The free end of a door chain needs a slider that runs in a slotted plate. Heights are from the plate's front face, on the slider's axis.

The plate is 1.6 mm sheet with an 11 mm entry hole leading into an 8 mm slot. Behind it, the space is free down to −4.6 mm while the slider passes. The slider must turn all the way round in the slot and must not pull through.

The chain's shackle straddles the slider: two cheeks 5.5 mm apart, with round ends of 5 mm radius, on a 4.2 mm pin whose axis is at 7 mm. The shackle swings from side to side. A loose sleeve of 12 mm bore on the chain must not slip off over the slider.

The worst pull is 500 N on the pin, 35° outward from the plate. The part is handled daily in a damp hall. Volume: 100,000 a year.

A flat lug on a round spool suits neither bar turning nor pressing alone, so the slider is investment cast in stainless 304 with its cross hole. Foot and neck are then turned, since their fits matter.

The foot is 10.5 mm across and 1.6 mm thick. It enters with 0.25 mm all round and laps each lip of the slot by 1.25 mm. The 7.75 mm neck is 1.9 mm long, which leaves 0.3 mm of play on the sheet. Pulled at 500 N it bends at 410 N × 7.8 mm / 45.7 mm³ = 70 MPa, well within 304.

The 13 mm collar bears on the face and is wider than the sleeve's bore. Its top, at 1.65 mm, clears the cheeks' round ends by 0.35 mm.

The lug is 5 mm thick, which leaves 0.25 mm beside each cheek. Its 5.5 mm radius leaves 3.3 mm of metal round the 4.4 mm hole, and its edges are rounded by 1.5 mm for the fingers.

The part in FreeCAD (millimetres):

```python
"""Slider. z = 0 is the track's face; the cross hole runs along y. Foot and collar bear on the slot's lips out to their very edges."""

import math

import FreeCAD as App
import Part
from FreeCAD import Vector

SHEET = 1.6
ENTRY_D, SLOT_W = 11, 8
FOOT_D, FOOT_H, NECK_D, NECK_H = ENTRY_D - 0.5, 1.6, SLOT_W - 0.25, SHEET + 0.3
COLLAR_D, COLLAR_H, COLLAR_GAP = 13, 1.5, 0.15
LUG_R, LUG_T, LUG_TAPER = 5.5, 5, 10
LUG_EDGE_R, LUG_ROOT_R, RIM_R = 1.5, 0.5, 0.2
LUG_HOLE = 4.4
CHAIN_H = 7  # of the chain's middle over the plates' faces

taper = math.radians(LUG_TAPER)
crown_x, crown_z = LUG_R * math.cos(taper), CHAIN_H - LUG_R * math.sin(taper)
root_x, root_z = crown_x - LUG_R * math.sin(taper), crown_z - LUG_R * math.cos(taper)

y = -LUG_T / 2
crown = Part.Arc(
    Vector(-crown_x, y, crown_z),
    Vector(0, y, CHAIN_H + LUG_R),
    Vector(crown_x, y, crown_z),
).toShape()
flanks = Part.makePolygon([
    Vector(crown_x, y, crown_z),
    Vector(root_x, y, root_z),
    Vector(-root_x, y, root_z),
    Vector(-crown_x, y, crown_z),
])
lug = Part.Face(Part.Wire([crown] + flanks.Edges)).extrude(Vector(0, LUG_T, 0))
# only the flanks' and the crown's edges rise in z
lug = lug.makeFillet(LUG_EDGE_R, [e for e in lug.Edges if e.BoundBox.ZLength > 0.1])

foot_z = COLLAR_GAP - NECK_H - FOOT_H
top_z = COLLAR_GAP + COLLAR_H
foot = Part.makeCylinder(FOOT_D / 2, FOOT_H, Vector(0, 0, foot_z))
neck = Part.makeCylinder(NECK_D / 2, NECK_H, Vector(0, 0, foot_z + FOOT_H))
collar = Part.makeCylinder(COLLAR_D / 2, COLLAR_H, Vector(0, 0, COLLAR_GAP))
spool = foot.multiFuse([neck, collar])
rims = [
    e for e in spool.Edges
    if min(abs(e.CenterOfMass.z - foot_z), abs(e.CenterOfMass.z - top_z)) < 1e-4
]
spool = spool.makeFillet(RIM_R, rims)

# the lug's outline on the collar is all lines and ellipses, the collar's rim a circle
slider = lug.fuse(spool)
outline = [
    e for e in slider.Edges
    if abs(e.CenterOfMass.z - top_z) < 1e-4 and not isinstance(e.Curve, Part.Circle)
]
slider = slider.makeFillet(LUG_ROOT_R, outline)

cross_hole = Part.makeCylinder(
    LUG_HOLE / 2, 2 * LUG_T, Vector(0, -LUG_T, CHAIN_H), Vector(0, 1, 0)
)

result = slider.cut(cross_hole)
Part.show(result)
```
